We need the floor that carries the two batteries of a driverless tow tractor, 300 a year. Each battery is 350 long, 167 wide and 179 mm high and weighs 23 kg. They stand side by side, lengthwise, with their undersides 30 mm above the ground. Allow double their weight for floor joints.

The tray fills the gap between two upright steel bulkheads, 400 mm apart face to face and solid from 20 to 50 mm above the ground. Take the middle of the bay as datum. Two clamp posts, 14 mm across flats, stand on the tray 188 mm ahead of and behind it, on the centreline, each held by an M8 button-head screw from below, its head 4.4 mm high. Four end stops, 70 wide and 4 thick, stand on it with their inner faces 177 mm from the datum, centred 83.5 mm to each side. Nothing, screw heads included, may hang below 20 mm. The hall is dry, but batteries can leak.

The tray has to carry 902 N across 400 mm in a layer only 10 mm deep. I make it a channel of 3 mm S235, laser-cut, folded and welded between the bulkheads, then painted with them.

The folded edges stand 36 mm high and stiffen the floor. Taken alone, with the weight spread over the batteries' 350 mm, they see 902 × (400 / 4 − 350 / 8) / 1,296 = 39 MPa. But half the weight, 451 N, stands on the flat strip down the middle, 67 × 3 mm. The battery cases are much stiffer than this strip and bear on it near their ends, 25 mm from the bulkheads, so it sees 451 / 2 × 25 / 100.5 = 56 MPa. S235 yields at 235 MPa. The folded edges also keep the batteries from sliding sideways. Inside width is 343 mm for 334 mm of battery, so the batteries stand 0.5 mm clear of the 4 mm bend radii and sit flat.

Four windows of 120 × 100 mm lighten the floor. They leave a 67 mm strip down the middle and 60 mm at each end, where posts and end stops stand. The post holes are 9 mm for M8. With a 3 mm floor, the screw heads end 22.6 mm above the ground.

The windows lie wholly under the batteries, so they alone would leave acid that runs down the cases in the trough round them, but for what creeps underneath. Four 8 mm drain holes in the open floor, 188 mm ahead of and behind the datum and 150 mm to each side, let out all but a film, which drips to the ground. They lie 9 mm clear of the batteries and 8 mm clear of the bulkheads, which leaves room for the welds.

CAD program (build123d, mm):

```python
"""Battery tray. The origin is the middle of the bay, on the tray's underside, 27 mm above the ground; x runs forward, z up."""

from itertools import pairwise
from build123d import *

CLEAR_HOLE = {3: 3.4, 4: 4.5, 5: 5.5, 6: 6.6, 8: 9, 10: 11}
WALL_T = 4
BULKHEAD_XS = (-834, -1238, -1880)  # x of the bulkheads' rear faces, from the tractor's nose; the first two bound the bay, the third is not used here
BATTERY_SIZE = (350, 167, 179)
BATTERY_Y = BATTERY_SIZE[1] / 2
BATTERY_BAY = BULKHEAD_XS[0] - BULKHEAD_XS[1] - WALL_T
BATTERY_TRAY_T = 3
TIE_POST_X = 188
DRAIN_D, DRAIN_Y = 8, 150  # in line with the posts, where no battery covers the floor


def folded(plane, points, thickness, radius):
    """Section of a bent sheet that lies to the left of the line through points; radius is the inside one."""
    face = [Vector(*p) for p in points]
    ways = [(b - a).normalized() for a, b in pairwise(face)]
    lefts = [Vector(-way.Y, way.X) for way in ways]
    mitres = [lefts[0], *[(a + b) / (1 + a.dot(b)) for a, b in pairwise(lefts)], lefts[-1]]
    back = [p + mitre * thickness for p, mitre in zip(face, mitres)]
    with BuildSketch(plane) as sketch:
        Polygon(*[(p.X, p.Y) for p in face + back[::-1]], align=None)
        for k, (a, b) in enumerate(pairwise(ways), 1):
            outer, inner = (face[k], back[k]) if a.cross(b).Z > 0 else (back[k], face[k])
            fillet(sketch.vertices().sort_by_distance(outer)[0], radius + thickness)
            fillet(sketch.vertices().sort_by_distance(inner)[0], radius)
    return sketch.sketch


TIE_POSTS = [(side * TIE_POST_X, 0) for side in (1, -1)]

with BuildPart() as tray:
    half = BATTERY_Y + BATTERY_SIZE[1] / 2 + 7.5
    section = folded(Plane.YZ, [(-half, 36), (-half, 0), (half, 0), (half, 36)], BATTERY_TRAY_T, 4)
    extrude(section, amount=BATTERY_BAY / 2, both=True)
    with BuildSketch():
        with GridLocations(160, 2 * BATTERY_Y, 2, 2):
            RectangleRounded(120, 100, 15)
        with Locations(*TIE_POSTS):
            Circle(CLEAR_HOLE[8] / 2)
        with GridLocations(2 * TIE_POST_X, 2 * DRAIN_Y, 2, 2):  # drains for leaked acid
            Circle(DRAIN_D / 2)
    extrude(amount=BATTERY_TRAY_T, mode=Mode.SUBTRACT)

result = tray.part
```
